A fan on the motor's shaft blows room air along the frame's fins, to carry off about 650 W. Distances are in mm from the shaft shoulder that the fan sits against.
- Shaft: 22 mm, with a 6 × 6 × 20 key sunk 3.5. A circlip holds the hub's outer end at 28.
- Speed 2,880 rpm. An installer may connect the phases wrongly, so it must blow either way round.
- Cowl: inner radius 109.5 as far as 17, then narrowing to 75 at the air grille, whose inner face is at 59.5.
- A fixed shield ends 6 behind the shoulder.
- Air at 10 to 35 °C, damp and dusty.
- Quantity: 3,000 a year.

Blades that must work in both directions have to be radial, so seven straight ones stand on a back disc. They reach radius 82, where the speed is 25 m/s, and are 42 mm long, which leaves 17.5 mm to the grille. Near the hub they are cut back to let the air in. The flow is to be measured in the cowl.

Polypropylene with 30% glass doesn't rust and is light on the shaft's end. The disc and the roots of the blades are 3 mm thick, so they cool evenly. The mould parts on the back of the disc and everything draws forward, with 0.7° of draft on the blades.

Draft would leave the bore tapered and the fan loose at one end, so the bore is moulded about 1 mm small at the back and reamed to 22. The hub thickens round the keyway to keep more than 2 mm of plastic over the key. It is 28 mm long, to fill the space between shoulder and circlip.

The part in build123d (millimetres):

```python
"""Fan."""

import math
from build123d import *

DRILL_POINT = math.tan(math.radians(20)) / 2                      # of a 140 degree drill, in diameters
FAN_KEY = (6, 6, 20, 3.5)
FAN_R = 82
FAN_HUB_L = 28
FAN_L = 42
FAN_BLADES = 7
FAN_WALL = 3
FAN_BORE = 22
AFT = (1, 0, 0)
UP = (0, 0, 1)


def polar(angle, r, side=0):
    """y and z of a place r from the axis, and side across that radius."""
    a = math.radians(angle)
    return -r * math.sin(a) + side * math.cos(a), r * math.cos(a) + side * math.sin(a)


def across(x):
    """The plane square to the shaft at x."""
    return Plane.YZ.offset(x)


def outline(points, plane=Plane.XY):
    """A face through corners (u, v) or (u, v, radius)."""
    if sum(a[0] * b[1] - a[1] * b[0] for a, b in zip(points, [*points[1:], points[0]])) < 0:
        points = points[::-1]
    with BuildSketch(plane) as face:
        Polygon(*[p[:2] for p in points], align=None)
        for p in points:
            if len(p) > 2:
                fillet(face.vertices().sort_by_distance((*p[:2], 0))[0], p[2])
    return face.sketch


def disc(plane, d, at=(0, 0)):
    with BuildSketch(plane) as face:
        with Locations(at):
            Circle(d / 2)
    return face.sketch


def turn_x(points, at=(0, 0), mode=Mode.ADD):
    """Revolves corners (x, r) about the line along x through y, z."""
    revolve(outline(points, Plane((0, *at), x_dir=AFT, z_dir=UP)), Axis((0, *at), AFT), mode=mode)


def bore(at, along, d, depth, point=False):
    """A hole from a face, flat-bottomed or ending in the drill's point."""
    mouth = Plane(at, z_dir=along)
    section = outline([(0, 0), (d / 2, 0), (d / 2, depth), (0, depth + DRILL_POINT * d * point)], Plane(at, x_dir=mouth.x_dir, z_dir=-mouth.y_dir))
    revolve(section, Axis(at, along), mode=Mode.SUBTRACT)


def lug(plane, angle, root_r, root, tip_r, tip, place=polar, radius=2.5):
    """The section of a blade, or of the hub's thickening over the key: it points along angle, and its outer corners are rounded."""
    return outline([place(angle, root_r, -root / 2), place(angle, root_r, root / 2),
                    (*place(angle, tip_r, tip / 2), radius), (*place(angle, tip_r, -tip / 2), radius)], plane)


def fan_body():
    """Radial blades on a back disc, for either sense of rotation, before the hub is reamed."""
    hub, (key_w, key_h, _, key_depth) = FAN_BORE / 2 + FAN_WALL + 0.5, FAN_KEY
    key_top = FAN_BORE / 2 - key_depth + key_h + 0.3
    with BuildPart() as fan:
        for k in range(FAN_BLADES):
            extrude(lug(across(0), 360 * (k + 0.5) / FAN_BLADES, hub - 2, FAN_WALL, FAN_R + 2, FAN_WALL, radius=1), FAN_L, taper=0.7)
        turn_x([(0, 0), (0, FAN_R), (FAN_L - 8, FAN_R - 1, 4), (FAN_L, FAN_R - 10, 4), (FAN_L, 45, 8), (FAN_HUB_L - 4, hub + 2), (FAN_HUB_L - 4, 0)], mode=Mode.INTERSECT)
        turn_x([(0, 0), (0, FAN_R - 8), (FAN_WALL, FAN_R - 8.1), (FAN_WALL, hub + 0.4, 1.5), (FAN_HUB_L, hub), (FAN_HUB_L, 0)])
        fillet(fan.edges(Select.NEW), 0.8)
        extrude(lug(across(0), 0, 0, key_w + 2 * FAN_WALL, key_top + FAN_WALL, key_w + 2 * FAN_WALL), FAN_HUB_L, taper=0.7)
        extrude(disc(across(0), FAN_BORE - 1), FAN_HUB_L, taper=-0.55, mode=Mode.SUBTRACT)
        extrude(outline([(-key_w / 2, 0), (key_w / 2, 0), (key_w / 2, key_top), (-key_w / 2, key_top)], across(0)), FAN_HUB_L, taper=-0.55, mode=Mode.SUBTRACT)
    return fan.part


with BuildPart() as fan:
    add(fan_body())
    bore((0, 0, 0), AFT, FAN_BORE, FAN_HUB_L)

result = fan.part
```
